- The rear half of a carriage that sets an exoskeleton's hip width and carries its left leg. The front half meets it at a flat plane and has six M5 threads: at 66, 92 and 136 out, 122 high; at 66 and 98 out, 64 high; and at 66 out, 18 high. Above the beam the front half stands 0.6 mm clear of the plane, so that the screws there can grip the beam.
- Datum: that plane for depth, the wearer's middle for width (narrowest setting), the hip axis for height.
- Pelvis beam: 12 mm of it lies behind the plane, from 76.05 to 115.95 high. Its rear groove, 6.2 wide and 9 deep, runs from 64 to 124 out at height 96 and limits the travel to 60 mm.
- Leg arm: 14 mm of it lies behind the plane. It swings on a 16 mm pin at 138 out, 36 high, from -2 to 22°. Its tail is round, 12 mm in radius about a lock hole at 100 out, 36 high, for an 8 mm pin.
- The tail must meet a stop at both ends of the swing.
- Worst load: 153 N m about the hinge pin, held by the lock pin and shared with the front half.
- 100 a year; dry rooms.

The piece is a guide, a hinge cheek and a stop at once, so the inside is milled first in one set-up. That keeps the beam's guide square to the pin bores.

The plate is 22 mm thick and 112 x 130 mm in outline. The beam's channel is 12.05 deep and 40 high. The arm's pocket is 14.1 deep and leaves a floor of 7.9 mm for both pins.

The tail's centre moves 38 x sin 22° = 14.2 mm down and 1.3 up. With its 12 mm radius, the pocket's edges at 9.8 and 49.3 mm high stop it, and no separate stop is needed.

The lock pin takes 153 / 0.038 = 4.0 kN, half of it here. On 8.1 x 7.9 mm that is 31 MPa, so 6061-T6 is strong enough.

A 6 mm dowel pressed in 64 mm out runs in the beam's groove. Six counterbored M5 screws clamp the halves; the upper three draw in the gap above the beam and so grip it. Hard anodising protects the sliding faces.

CAD program (build123d, mm):

```python
"""Rear slide left.

X is forward, Y out to the wearer's left, Z up. The origin is midway between the hips; the plane where the halves meet is at x = -164.
"""

import math
from build123d import *

ABDUCTION_RANGE = (-2, 22)
PITCH = {2.5: 0.45, 3: 0.5, 4: 0.7, 5: 0.8, 6: 1, 8: 1.25, 12: 1.75, 18: 1}
CLEARANCE = {2.5: 2.9, 3: 3.4, 4: 4.5, 5: 5.5, 6: 6.6, 8: 9}
CAP_HEAD = {2.5: 4.5, 3: 5.5, 4: 7, 5: 8.5, 6: 10, 8: 13}
LEAD_IN = 0.4
RUNNING = 0.05  # play between the beam and the floor of its channel
PRESS = 0.02  # comes off a reamed hole that keeps its dowel
LOCK_HOLE = 8.1
BEAM_X = (-176, -152)
BEAM_Z = (76, 116)
SLIDE_X = (-186, -142)
SLIDE_SPLIT = -164
SLIDE_OUTLINE = [(52, 2, 10), (164, 2, 30), (164, 44, 20), (150, 78, 12), (150, 132, 10), (52, 132, 10)]
SLIDE_SCREWS = [(66, 122), (92, 122), (136, 122), (66, 64), (98, 64), (66, 18)]
WIDTH_STOP = (64, 96)
ABDUCTION, ABDUCTION_PIN, ABDUCTION_LOCK, TAIL_R = (138, 36), 16, (100, 36), 12
LUG_X = (-178, -150)
X = Vector(1, 0, 0)
Y = Vector(0, 1, 0)
SKETCH_PLANES = {"x": (Plane.YZ, 1), "y": (Plane.XZ, -1), "z": (Plane.XY, 1)}


def polar(r, degrees, about=(0, 0)):
    return about[0] + r * math.cos(math.radians(degrees)), about[1] + r * math.sin(math.radians(degrees))


def outline(*corners):
    """A sketch through corners (u, v) or (u, v, radius)."""
    points, runs = [Vector(c[0], c[1]) for c in corners], []
    for i, corner in enumerate(corners):
        here = points[i]
        back, on = (points[i - 1] - here).normalized(), (points[(i + 1) % len(points)] - here).normalized()
        if len(corner) == 2:
            runs.append([here])
            continue
        half = math.radians(back.get_angle(on)) / 2
        reach = corner[2] / math.tan(half)
        runs.append([here + back * reach, here + (back + on).normalized() * corner[2] * (1 / math.sin(half) - 1), here + on * reach])
    edges = []
    for run, after in zip(runs, runs[1:] + runs[:1]):
        if len(run) == 3:
            edges.append(Edge.make_three_point_arc(*run))
        if (after[0] - run[-1]).length > 1e-6:
            edges.append(Edge.make_line(run[-1], after[0]))
    face = Face(Wire(edges))
    return face if face.normal_at().Z > 0 else -face


def rect(u0, v0, u1, v1, r=0):
    return outline(*[(u, v, r) if r else (u, v) for u, v in ((u0, v0), (u1, v0), (u1, v1), (u0, v1))])


def pad(axis, a, b, *sketches, mode=Mode.ADD):
    """Extrudes sketches from a to b along an axis."""
    plane, sign = SKETCH_PLANES[axis]
    extrude([plane.offset(sign * a) * s for s in sketches], abs(b - a), dir=plane.z_dir * sign * math.copysign(1, b - a), mode=mode)


def pocket(axis, a, b, *sketches):
    pad(axis, a, b, *sketches, mode=Mode.SUBTRACT)


def facing(point, z_dir, x_dir=None):
    z_dir = Vector(z_dir).normalized()
    x_dir = Vector(x_dir or (Y if abs(z_dir.X) > 0.99 else X))
    return Plane(point, x_dir - z_dir * x_dir.dot(z_dir), z_dir).location


def on_x(x, points):
    return [(x, y, z) for y, z in points]


def holes(points, out, *steps):
    """Holes at points on a face that looks along out; steps are (diameter, depth) down the hole."""
    tool = Solid.revolve(Plane.XZ * outline((0, -steps[0][1]), *[(d / 2, -depth) for d, depth in steps], (0, -steps[-1][1])), 360, Axis.Z)
    add([facing(p, out) * tool for p in points], mode=Mode.SUBTRACT)


def reamed(points, out, d, depth):
    holes(points, out, (d + 2 * LEAD_IN, 0), (d, LEAD_IN), (d, depth))


def tapped(points, out, m, depth):
    """A blind thread, its core hole three pitches deeper."""
    holes(points, out, (m, 0), (m, depth), (m - PITCH[m], depth), (m - PITCH[m], depth + 3 * PITCH[m]))


def counterbored(points, out, m, sink, depth):
    holes(points, out, (CAP_HEAD[m] + 1, 0), (CAP_HEAD[m] + 1, sink), (CLEARANCE[m], sink), (CLEARANCE[m], depth))


def rim(part, axis, at):
    """The outer edges of the flat faces that lie at that place along an axis."""
    faces = part.faces().filter_by(axis).filter_by_position(axis, at - 0.01, at + 0.01)
    return [e for f in faces for e in f.outer_wire().edges()]


rear = True

face, out = (SLIDE_X[0], -X) if rear else (SLIDE_X[1], X)
beam, lug = (BEAM_X[0] - RUNNING, LUG_X[0] - 0.1) if rear else (BEAM_X[1] + RUNNING, LUG_X[1] + 0.1)
high, low = (ABDUCTION[1] - polar(ABDUCTION[0] - ABDUCTION_LOCK[0], a)[1] + r for a, r in zip(ABDUCTION_RANGE, (TAIL_R, -TAIL_R)))
with BuildPart() as part:
    pad("x", face, SLIDE_SPLIT, outline(*SLIDE_OUTLINE))
    fillet(rim(part, Axis.X, face), 5 if rear else 2)
    pocket("x", beam, SLIDE_SPLIT, rect(40, BEAM_Z[0], 170, BEAM_Z[1]))
    pocket("x", lug, SLIDE_SPLIT, outline((80, low, 8), (110, low, 2), (114, -5), (180, -5), (180, 72), (116, 72, 8), (110, high, 6), (80, high, 8)))
    pocket("x", face - 4 * out.X, SLIDE_SPLIT, rect(57, 26, 76, 56, 6))
    if rear:
        pocket("x", face + 3, beam, rect(74, BEAM_Z[0] + 5, 142, BEAM_Z[1] - 5, 8))
        counterbored(on_x(face, SLIDE_SCREWS), out, 5, 6, 30)
        reamed([(beam, *WIDTH_STOP)], X, 6 - PRESS, beam - face)
    else:
        pocket("x", SLIDE_SPLIT, SLIDE_SPLIT + 0.6, rect(40, BEAM_Z[1], 170, 140))  # the gap that the clamp closes
        pocket("x", face - 6, face, rect(60, 80, 142, 112, 8))
        tapped([(SLIDE_SPLIT, y, z) for y, z in SLIDE_SCREWS], -X, 5, 15.5)
    reamed([(lug, *ABDUCTION)], -out, ABDUCTION_PIN, 15)
    reamed([(lug, *ABDUCTION_LOCK)], -out, LOCK_HOLE, 15)

result = part.part
```
